This part keeps lamp, slit mask and receiver board of an optical encoder in line round a turning disc. 60,000 a year, in a closed space that warms by about 60 K.

Heights are from the bracket's face; angles are from its locating hole.
- Bracket: centre hole 30.0 mm; locating hole 2.05 mm, 22 mm out; three M2.5 threads on a 44 mm circle at 30°, 150° and 270°.
- Disc: 34 mm across, underside at 10.8 mm, lowered in from above. Its hub is 19.5 mm across.
- Optical axis: 14.5 mm out at 180°.
- Mask: 6 × 6 × 0.5 mm, 0.3 mm under the disc.
- LED: 4.7 mm can, 5.4 mm flange 0.4 mm thick, lens top 6.0 mm above the flange's underside. Its leads go outward to the board.
- Board: underside at 13.5 mm; 2.7 mm holes over the threads; 1.25 mm locating holes 18.9 mm out at 60° and 210°.

Everything hangs on one 0.3 mm gap, so the material must be stiff and grow little. PPS-GF40 grows about 0.015 mm over the mask's 10 mm height when 60 K warmer. One moulding also puts all seats in one tool.

The body is an open ring, 39.6 mm outside with a 1.8 mm wall, so the disc drops in with 1 mm all round. A 29.9 mm pilot centres it in the bracket and a 2 mm peg sets its angle. Three posts, 13.5 mm high, carry the board over the threads, and the same screws hold both. Two 1.2 mm pegs on the rim locate the board, which keeps the receiver over the mask.

A tower on the optical axis holds the mask in a pocket whose floor is at 10.0 mm. The LED enters from below against a shoulder at 4.0 mm, so its lens ends 0.4 mm under the mask. A tunnel in the foot leads its wires out. All these features draw straight up or down, so the mould needs no slides.

The model, in OpenSCAD:

```openscad
// Optics holder.

$fn = 96;

CLEARANCE = 2.7;  // M2.5
BOSS_CIRCLE = 44;
BRACKET_HOLE = 30;
HOLDER_D = 39.6;
HOLDER_WALL = 1.8;
HOLDER_H = 13.5;
HOLDER_HOLE = 26;
HOLDER_PILOT_H = 1.2;
POST_D = 5.8;
POST_ANGLE = 30;
PEG_D = 2;
BOARD_PEG = [1.2, 1.4];  // across, high
BOARD_PEG_ANGLES = [60, 210];
TRACK_R = 14.5;
TOWER = [8.7, 8.4];
LED_H = 3.6;
LED_CAN = [4.7, 4.6];  // TO-46: across, high
LED_FLANGE = [5.4, 0.4];
MASK_H = 10;
MASK_POCKET = [6.1, 0.3];
DRAFT = 0.75;
eps = 0.01;

outer = HOLDER_D / 2;
inner = HOLDER_D / 2 - HOLDER_WALL;
pilot = BRACKET_HOLE / 2 - 0.05;
lean = HOLDER_H * tan(DRAFT);

// A centred block with round corners, its walls leaning in.
module drafted_block(size, radius, height) {
    hull()
        for (x = [-1, 1], y = [-1, 1])
            translate([x * (size[0] / 2 - radius), y * (size[1] / 2 - radius), 0])
                cylinder(r1 = radius, r2 = radius - height * tan(DRAFT), h = height);
}

// The fillet between the floor and the wall, as points from the wall to the floor.
function floor_fillet(radius, steps = 24) =
    let (t = lean / (HOLDER_H - HOLDER_WALL),
         a = atan(t),
         x = inner + radius * t - radius * sqrt(1 + t * t),
         z = HOLDER_WALL + radius)
    [for (i = [0:steps])
        let (b = -a - (90 - a) * i / steps)
        [x + radius * cos(b), z + radius * sin(b)]];

module shell() {
    rotate_extrude($fn = 240)
        polygon(concat(
            [[HOLDER_HOLE / 2, -HOLDER_PILOT_H],
             [pilot - 0.3, -HOLDER_PILOT_H],
             [pilot, 0.3 - HOLDER_PILOT_H],
             [pilot, 0],
             [outer, 0],
             [outer - lean, HOLDER_H],
             [inner + lean, HOLDER_H]],
            floor_fillet(0.8),
            [[HOLDER_HOLE / 2 + 0.1, HOLDER_WALL]]));
}

// The LED's seat and the tunnel for its leads, both open to the holder's underside.
module lamp_room() {
    flange = LED_FLANGE[0] / 2 + 0.1;
    can = LED_CAN[0] / 2 + 0.03;
    shoulder = LED_H + LED_FLANGE[1];
    tunnel = [7, 3.6];
    tunnel_h = HOLDER_PILOT_H + 2 + eps;
    tunnel_lean = tunnel_h * tan(1);

    translate([-TRACK_R, 0, 0]) {
        rotate_extrude()
            polygon([[0, -HOLDER_PILOT_H - eps],
                     [flange + 0.1, -HOLDER_PILOT_H - eps],
                     [flange, shoulder],
                     [can + 0.07, shoulder],
                     [can, MASK_H + eps],
                     [0, MASK_H + eps]]);
        translate([-tunnel[0] / 2, 0, -HOLDER_PILOT_H - eps])
            linear_extrude(height = tunnel_h,
                           scale = [1 - 2 * tunnel_lean / tunnel[0], 1 - 2 * tunnel_lean / tunnel[1]])
                square(tunnel, center = true);
    }
}

difference() {
    union() {
        shell();

        for (k = [0:2])
            rotate([0, 0, POST_ANGLE + 120 * k])
                translate([BOSS_CIRCLE / 2 - 0.3, 0, 0])
                    drafted_block([POST_D + 0.6, POST_D], 2, HOLDER_H);

        // the lamp's tower, which carries the mask
        translate([-TRACK_R - (TOWER[0] - TOWER[1]) / 2, 0, 0])
            drafted_block(TOWER, 1.5, MASK_H + MASK_POCKET[1]);

        // they keep the receiver in line with the mask
        for (angle = BOARD_PEG_ANGLES)
            rotate([0, 0, angle])
                translate([(HOLDER_D - HOLDER_WALL) / 2, 0, HOLDER_H])
                    cylinder(r1 = BOARD_PEG[0] / 2, r2 = BOARD_PEG[0] / 2 - 0.1, h = BOARD_PEG[1]);

        translate([BOSS_CIRCLE / 2, 0, 0]) {
            translate([-POST_D / 2, -PEG_D, 0])
                cube([POST_D, 2 * PEG_D, HOLDER_WALL]);
            translate([0, 0, -1.5])
                cylinder(r1 = PEG_D / 2 - 0.15, r2 = PEG_D / 2, h = 1.5);
        }
    }

    translate([-TRACK_R - MASK_POCKET[0] / 2, -MASK_POCKET[0] / 2, MASK_H])
        cube([MASK_POCKET[0], MASK_POCKET[0], MASK_POCKET[1] + eps]);

    for (k = [0:2])
        rotate([0, 0, POST_ANGLE + 120 * k])
            translate([BOSS_CIRCLE / 2, 0, -eps])
                cylinder(r1 = CLEARANCE / 2, r2 = CLEARANCE / 2 + lean, h = HOLDER_H + 2 * eps);

    lamp_room();
}
```
